A saw's head hangs from a welded saddle on the bridge. This part is the saddle's level top. x is from its middle, y rearward from the top rail's centreline.

- It rests on two guide blocks at x ±140, y 0, each 112 x 70 mm with four M8 threads, 12 deep, on a 50 mm square.
- It joins an upright plate at y -112, side cheeks at x ±210 and a rear wall that ends at y 380.
- A rack drive stands on it. The pinion's axis is at (-55, 103.8), and a 90 mm nose passes through and shifts 6 mm to mesh. M8 screws: x -133 and 23, y 78.8 and 153.8.
- M12 x 1 switches at (-163, 68) and (53, 68).
- Cables rise between x -195 and -92, from y 261 rearward.
- A 4 mm oil line goes down at (62, -52). M6 screws hold its distributor at x 120 and 180, y 130, and a sensor box at x 43 and 187, y 280.
- Load: 6.4 kN down, up to 7.5 kN along.
- Block and drive faces must be true after welding.

Welding will pull this plate out of flat, so its true faces are made afterwards. It is plasma-cut from 30 mm S355 and welded to its neighbours. After stress relief, only the seats are milled, 3 mm deep: two of 122 x 80 underneath for the blocks, and one of 250 x 156 on top for the drive. Even where upper and lower seats overlap, 24 mm remains.

The block screws are sunk 12 mm from the rolled top. That leaves 15 mm under their heads, so an M8 x 25 reaches 10 mm into the block.

A window of 116 x 122 mm passes the drive's nose and lets it slide into mesh. The left rear corner is cut away, and the cables rise there. Further holes take an oil line, its distributor and a sensor box.

The model, in CadQuery:

```python
"""Saddle deck. The top rail's centreline lies at y -90 here, so each y is the brief's less 90; the guide blocks' tops lie at z 450."""

import math
import cadquery as cq

WELD_STOCK = 3  # the least that is milled off a seat, once its weldment is stress-relieved
GROUND = 24
SEAT_T = 25
CLEAR = {3: 3.4, 4: 4.5, 5: 5.5, 6: 6.6, 8: 9, 10: 11, 12: 13.5, 16: 17.5}
GUIDE_H = {35: 55, 30: 45}
BLOCK_W = {35: 70, 30: 60}
BLOCK_L = {35: 112, 30: 97}
BLOCK_HOLES = {35: 50, 30: 40}
BLOCK_SINK = {35: 9, 30: 8}  # counterbores over the blocks' screws
MODULE = 2
FEED_A_TURN = 200
PINION_R = FEED_A_TURN / (2 * math.pi)
RACK_W = 24
RAIL_TO_RACK = 50
MESH = RACK_W - MODULE + PINION_R  # from the rack's back to the pinion's axis
SLOT_SPOTS = [(x, y) for x in (-25, 50) for y in (-78, 78)]
SWITCH_OFF = 108  # each overtravel switch opens when it runs off the rack's end
GIRDER_W = 250
GIRDER_H = 350
GIRDER_LOW = 20
GIRDER_TOP = GIRDER_LOW + GIRDER_H
TOP_RAIL_Y = -90
X_SEAT_Z, X_SEAT_Y = GIRDER_TOP + SEAT_T, -GIRDER_W / 2 - SEAT_T
X_RACK_Y = TOP_RAIL_Y + RAIL_TO_RACK
SADDLE_HALF = 210
SADDLE_BACK, SADDLE_UNDER = X_SEAT_Y - GUIDE_H[35], X_SEAT_Z + GUIDE_H[35]
SADDLE_DECK = SADDLE_UNDER + GROUND
PLATE_BACK, DECK_UNDER, DECK_TOP = SADDLE_BACK + WELD_STOCK, SADDLE_UNDER - WELD_STOCK, SADDLE_DECK + WELD_STOCK  # as rolled, round the milled seats
SADDLE_REAR = 290
X_BLOCK_X, X_PINION_X, DECK_HOLE = 140, -55, (62, -142)
DISTRIBUTOR_SPOTS = [(-30, 0), (30, 0)]
DECK_DISTRIBUTOR = (150, 40)
SENSOR_BOX_AT, SENSOR_BOX_SPOTS = (115, 190), [(-72, 0), (72, 0)]
SIDES = (-1, 1)


def squares(middles, side):
    return [(u + a * side / 2, v + b * side / 2) for u, v in middles for a in SIDES for b in SIDES]


def moved(spots, u, v):
    """A hole pattern, shifted."""
    return [(x + u, y + v) for x, y in spots]


def pocket(plane, u0, u1, v0, v1, r, depth):
    """A cutter with rounded corners that hangs under the plane."""
    return (
        cq.Workplane(plane)
        .center((u0 + u1) / 2, (v0 + v1) / 2)
        .rect(u1 - u0, v1 - v0)
        .extrude(-depth)
        .edges("|Z")
        .fillet(r)
    )


def milled_seat(plane, u, v, long, wide):
    """A flat that is sunk in a plate after welding."""
    return pocket(plane, u - long / 2, u + long / 2, v - wide / 2, v + wide / 2, 9, WELD_STOCK)


SWITCH_SPOTS = [(18 - MESH, s * SWITCH_OFF) for s in SIDES]
TOP_BLOCKS = [(s * X_BLOCK_X, TOP_RAIL_Y) for s in SIDES]
BLOCK_SEAT = (BLOCK_L[35] + 10, BLOCK_W[35] + 10)
DRIVE_SEAT, DRIVE_SEAT_AT = (250, 156), (X_PINION_X, X_RACK_Y + 62)

t = DECK_TOP - DECK_UNDER
top = cq.Plane(origin=(0, 0, DECK_TOP))
under = cq.Plane(origin=(0, 0, SADDLE_UNDER))
# the rack drive's own frame, with its pinion at the origin
drive = cq.Plane(origin=(X_PINION_X, X_RACK_Y + MESH, DECK_TOP), xDir=(0, 1, 0), normal=(0, 0, 1))

deck = cq.Workplane("XY", origin=(-SADDLE_HALF, PLATE_BACK, DECK_UNDER)).box(
    2 * SADDLE_HALF, SADDLE_REAR - PLATE_BACK, t, centered=False
)
deck = deck.cut(pocket(top, -SADDLE_HALF - 20, -85, 165, SADDLE_REAR + 20, 12, t))  # the cables rise here
for x, y in TOP_BLOCKS:
    deck = deck.cut(milled_seat(under, x, y, *BLOCK_SEAT))
deck = deck.cut(milled_seat(top, *DRIVE_SEAT_AT, *DRIVE_SEAT))

# The opening and the threads for the rack drive, and for its two switches
deck = deck.cut(pocket(drive, -58, 64, -58, 58, 12, t))
deck = deck.copyWorkplane(cq.Workplane(drive)).pushPoints(SLOT_SPOTS).hole(8)
deck = deck.copyWorkplane(cq.Workplane(drive)).pushPoints(SWITCH_SPOTS).hole(12)

deck = (
    deck.copyWorkplane(cq.Workplane(top))
    .pushPoints(squares(TOP_BLOCKS, BLOCK_HOLES[35]))
    .cboreHole(CLEAR[8], 15, BLOCK_SINK[35] + WELD_STOCK)
)
deck = (
    deck.copyWorkplane(cq.Workplane(top))
    .pushPoints(moved(SENSOR_BOX_SPOTS, *SENSOR_BOX_AT) + moved(DISTRIBUTOR_SPOTS, *DECK_DISTRIBUTOR))
    .hole(6)
)
deck = deck.copyWorkplane(cq.Workplane(top)).pushPoints([DECK_HOLE]).hole(16)  # for an oil line

result = deck
```
